- Lifts a plug-in battery against its two latches, so that it does not rattle while its wearer walks.
- It lies on the floor of the battery's holster, in a recess of 13 x 27 mm, 0.7 mm deep. The battery's underside has a recess of the same outline above it.
- Distance between the two recess floors: 2.9 mm with the battery latched, 2.1 mm when it is pushed fully down to latch.
- Force wanted: about 25 N when latched. The battery weighs about 0.28 kg.
- The battery is changed about twice a day, by hand.
- Rain and grit can get into the holster, which drains.
- 300 a year.

A coil spring has little room in the 2.1 mm that remain when the battery is fully down. A block of microcellular urethane foam works in that space and recovers after each change. It is a plain rectangle, so a laser cuts it from sheet.

I make it 4 mm thick. Latched, it is squeezed by 1.1 mm, a little over a quarter. Pushed fully down, it loses 1.9 mm, just under half, and is still not solid. The wanted 25 N over 12 x 26 mm is 0.08 MPa, which sets the foam's grade.

The outline leaves 0.5 mm to the recess on every side, where the foam can bulge, and its corners have 1 mm radius. It is glued to the holster's floor, so it stays behind when the battery is lifted out.

The part in CadQuery (millimetres):

```python
"""Seat pad."""

import cadquery as cq

SEAT_PAD = (12, 26, 4)

size = SEAT_PAD

result = (
    cq.Workplane("XY")
    .box(*size, centered=(True, True, False))
    .edges("|Z")
    .fillet(1)
)
```
